A toy's three AA cells are changed through an opening in its underside. This part closes it, and a child must not open it without a tool.

Datum: the screw's axis, and the seat that faces down at both ends of the opening; y runs away from the screw; mm.
- Opening: 44.1 wide, centred on the screw, from y 1.3 to 65.4, with a bay 10.4 wide reaching to y -6.1 round the screw.
- Far edge: two pockets 8.4 wide, at x -11 and 9, reach to y 68. The lip under them has its top 1.4 below the seat.
- Screw: captive, 2.2 thread, head 4.2 across; its thread in the base starts 6.2 above the seat.
- The cells lie 0.35 above the seat, 27 g each, and strike the door in a fall from 0.9 m.
- Room below the seat: 3.2 to the toy's underside.
- 60,000 a year.

One screw is enough if the far edge is held by shape. Two tabs, 8 mm wide and 1.25 thick, reach 2.2 mm past that edge and lie over the lip. The plate is 2.9 mm shorter than the opening, so it goes in beside the lip and slides 2.5 mm until the tabs lie behind it. The screw, in an ear 10 mm wide, then stops it sliding back.

The plate is flat, 43.7 mm wide and 1.6 thick. Its inner face bears on the seat at both ends. Falling cells push it the other way, against the lip and the screw head. The outer face stays 1.6 mm above the toy's underside, which keeps it off the floor.

I mould it in ABS, parted at the inner face, with edges drafted 2° toward the outside. The sprue enters that inner face between two cells, where its stub touches nothing and can't be seen. The screw hole is 2.4 mm, so the thread passes freely.

The part in build123d (millimetres):

```python
"""Battery door, placed as in the toy, outer face down: the screw's axis is at x -3, y -33.6, and the seat at z 6.2."""

import math
from build123d import *

PIN_DRAFT = 0.7
GAP = 0.2  # between mouldings that lie against each other
THIN = 1.6  # inner mouldings
CLEAR_D = 2.4
FLOOR_Z, FLOOR_T = 3, 1.8  # the chassis's floor
CELL_X = (-17.7, -3, 11.7)
CELL_PITCH = CELL_X[1] - CELL_X[0]
DOOR_Z = 4.6
DOOR_SLIDE = 2.5
DOOR_W, DOOR_SCREW, DOOR_TABS = (29.6, -31.6), (CELL_X[1], -33.6), (-14, 6)
SIDE = Plane.XZ  # u along x, v along z, height toward -y


def slope(degrees):
    return math.tan(math.radians(degrees))


def facing(loop):
    return sum(((a[0] - loop[0][0]).cross(b[0] - loop[0][0]) for a, b in zip(loop, loop[1:])), Vector()).normalized()


def inward(loop, closed):
    """For each corner of a flat polygon, the move that takes its sides in by 1."""
    normal, points = facing(loop), [p for p, _ in loop]
    sides = [normal.cross((b - a).normalized()) for a, b in zip(points, points[1:] + points[:1])]
    moves = [(a + b) / max(1 + a.dot(b), 0.05) for a, b in zip(sides[-1:] + sides, sides)]
    if not closed:
        chord = (points[-1] - points[0]).normalized()
        moves[0], moves[-1] = chord / chord.dot(sides[0]), chord / chord.dot(sides[-2])
    return moves


def ring(outline, height, inset=0.0, at=SIDE):
    """An outline of (u, v) or (u, v, r) at that height, drawn in by inset."""
    loop = [(at.from_local_coords((p[0], p[1], height)), p[2] if len(p) > 2 else 0) for p in outline]
    return [(p + move * inset, r) for (p, r), move in zip(loop, inward(loop, True))]


def sewn(faces):
    solid = Solid(Shell(faces))
    return solid if solid.volume > 0 else Solid(solid.wrapped.Reversed())


def turned(profile, at=SIDE, centre=(0, 0)):
    """A round body from (radius, height) points, standing on that plane."""
    origin = at.from_local_coords((*centre, 0))
    return Solid.revolve(Face(Wire.make_polygon([origin + at.y_dir * r + at.z_dir * h for r, h in profile])), 360, Axis(origin, at.z_dir))


def post(centre, d, base, top, draft=PIN_DRAFT, at=SIDE):
    """A round post or pin, d across at base; it grows toward top by the draft (below 0: it shrinks)."""
    return turned([(0, base), (d / 2, base), (d / 2 + abs(top - base) * slope(draft), top), (0, top)], at, centre)


def block(outline, base, top, draft=PIN_DRAFT, at=SIDE):
    """A sharp-cornered outline at base; it grows toward top by the draft (below 0: it shrinks)."""
    loops = [[p for p, _ in ring(outline, h, -abs(h - base) * slope(draft), at)] for h in (base, top)]
    sides = [[loops[0][k - 1], loops[0][k], loops[1][k], loops[1][k - 1]] for k in range(len(outline))]
    return sewn([Face(Wire.make_polygon(points)) for points in (*loops, *sides)])


def upright(outline, base, top, draft=PIN_DRAFT):
    return block(outline, base, top, draft, Plane.XY)


def box(u0, u1, v0, v1):
    return [(u0, v0), (u1, v0), (u1, v1), (u0, v1)]


BAY_X = (CELL_X[0] - CELL_PITCH / 2, CELL_X[2] + CELL_PITCH / 2)


def door_outline(more, slide=0.0):
    x0, x1, y0, y1, ear = BAY_X[0] + GAP - more, BAY_X[1] - GAP + more, -DOOR_W[0] - more - slide, -DOOR_W[1] + more, DOOR_SCREW[1] - 3.4 - more - slide
    return [(x0, y0), (DOOR_SCREW[0] - 5 - more, y0), (DOOR_SCREW[0] - 5 - more, ear), (DOOR_SCREW[0] + 5 + more, ear), (DOOR_SCREW[0] + 5 + more, y0), (x1, y0), (x1, y1), (x0, y1)]


with BuildPart() as door:
    add(upright(door_outline(0), DOOR_Z + THIN, DOOR_Z, -2))
    add([upright(box(x - 4, x + 4, -DOOR_W[1] - 1, -DOOR_W[1] + DOOR_SLIDE - 0.3), DOOR_Z + THIN, FLOOR_Z + FLOOR_T + 0.15, -2) for x in DOOR_TABS])
    add(post(DOOR_SCREW, CLEAR_D, 0, 10, 0, Plane.XY), mode=Mode.SUBTRACT)

result = door.part
```
